Where a robot's wire bundle enters the upper arm, it must stay on the arm's axis and off the screws around it. Design the support for its rubber bush.

- The bush fits a 19 mm hole and has a groove 1.6 mm wide. Its lips are 21.4 mm across.
- Support comes from a flat face square to the axis, with two M3 threads opposite each other at 47.5 mm radius.
- Screw heads, 7 mm wide and 4 mm high, stand on that face at 39.7 mm radius, 22.5° to either side of the line through the threads.
- The surrounding bore is 110 mm.
- A fitter may pull on the wires with 20 N along the axis.
- Two per arm, 3,000 a year.

A flat strip across the opening does this with one laser-cut piece and no bends. It is 10 mm wide and 105 mm long with round ends, so it passes between the screw heads, which leave a 23 mm lane, and stays inside the 110 mm bore.

Around the 19 mm hole the strip widens to a 29 mm disc. That backs the bush's lips and leaves 5 mm on each side, so the section at the hole equals the strip's.

The fitter's pull sets the thickness. Taken as freely supported, 20 N over 95 mm gives 475 N mm, and 10 × 1.5 mm of sheet sees 127 MPa. Stainless 304 yields at about 205 MPa. Sheet of 1 mm would reach 285 MPa and stay bent.

Two 3.4 mm holes take the screws.

The model, in CadQuery:

```python
"""Wire guide."""

import cadquery as cq

CLEAR = {2.5: 2.9, 3: 3.4, 4: 4.5, 6: 6.6, 8: 9}
TUBE_R = 8.5
GUIDE_T = 1.5
GUIDE_W = 10
GUIDE_SCREW_R = 47.5

guide = (
    cq.Workplane("XY")
    .slot2D(2 * GUIDE_SCREW_R + GUIDE_W, GUIDE_W)
    .extrude(GUIDE_T)
    .union(cq.Workplane("XY").circle(TUBE_R + 6).extrude(GUIDE_T))
    .faces(">Z")
    .workplane(origin=(0, 0, 0))
    .hole(2 * (TUBE_R + 1))
    .pushPoints([(GUIDE_SCREW_R, 0), (-GUIDE_SCREW_R, 0)])
    .hole(CLEAR[3])
)

result = guide
```
